- Behind the upper half of a balloon tracker's circuit board, this piece carries a 0.14 mm aerial wire in a wide arc away from the GPS antenna. Covers are stuck over the wire later, from the front.
- Datum: middle of the board's foot, seen from the front, x right, y up, in mm.
- Board: x = ±10 up to y = 72, then narrowing to a neck of x = ±4 from y = 78, with a round top at y = 90.
- Wire: up the board's right edge to y = 42, through (15, 54.5), (27, 73) and (28.8, 89), back along y = 93.5, and out upwards at (4, 95).
- A tied line lies against the board's back from (2.3, 85) to the neck's top, 4.7 long, leaning 8° left.
- A wrapping tape comes round the left edge between y = 40 and 83.5.
- Soldered wire ends stand 0.7 out of the board's back up to y = 38.7 and stay free.
- Air down to -50 °C. 20 a year.

The piece only has to hold a hair-thin wire in place, so it is 0.06 mm adhesive PET film. The adhesive faces forward to grip both the board and the wire, so the outline is laser-cut mirrored.

It starts at y = 40, 1.3 mm above the soldered wire ends, and ends at y = 95, where the wire leaves. The right side bulges to x = 33 and follows the wire, with 3 to 5 mm of film outside it above y = 73 and 1.5 mm above it along the top. That margin is what the covers seal to.

On the left the film stands only 0.7 mm beyond the board's full width, enough for the wrapping tape to turn round it and stick behind. Above y = 83.5 it steps in towards the neck.

The tied line would lift the film off the board, so a slot 1 mm wide follows it from the hole to the neck's edge at the same 8° lean.

The part in build123d (millimetres):

```python
"""Flag."""

from build123d import *

LINE_HOLE = (2.3, 85)  # unplated, beside the antenna, for the suspension line
FLAG_TOP = 95
EYE_L = 4.7
EYE_LEAN = 8
EYE_SLOT = 1  # a slot in the flag takes the eye's rear strand, so that the flag lies flat
EYE = Location((*LINE_HOLE, 0), (0, 0, 90 + EYE_LEAN))
TAPE_T = 0.06
FLAG_LEFT, FLAG_FOOT, FLAG_STEP, LAP_FROM, LAP_TO = -10.7, 40, 83.5, 70.5, 77
NECK_TAPE_TO = 88
NECK_TAPE_LEFT = -5.4
NOTCH_TOP = 91.2
FLAG_RIM = [(11, FLAG_FOOT), (15.5, 50.5), (15.3, 53), (16.5, 54), (28.5, 58), (32, LAP_FROM), (32.7, LAP_TO), (33, 80), (31.5, FLAG_TOP), (-4, FLAG_TOP)]
FLAG = [(FLAG_LEFT, FLAG_FOOT), *FLAG_RIM, (-4, NOTCH_TOP), (NECK_TAPE_LEFT, NECK_TAPE_TO), (-6.3, FLAG_STEP), (FLAG_LEFT, FLAG_STEP)]
outline = FLAG
slotted = True

with BuildPart() as tape:
    with BuildSketch():
        Polygon(*outline, align=None)
        if slotted:
            with Locations(EYE * Pos(EYE_L / 2, 0)):
                SlotCenterToCenter(EYE_L, EYE_SLOT, mode=Mode.SUBTRACT)
    extrude(amount=TAPE_T, dir=(0, 0, 1))

result = tape.part
```
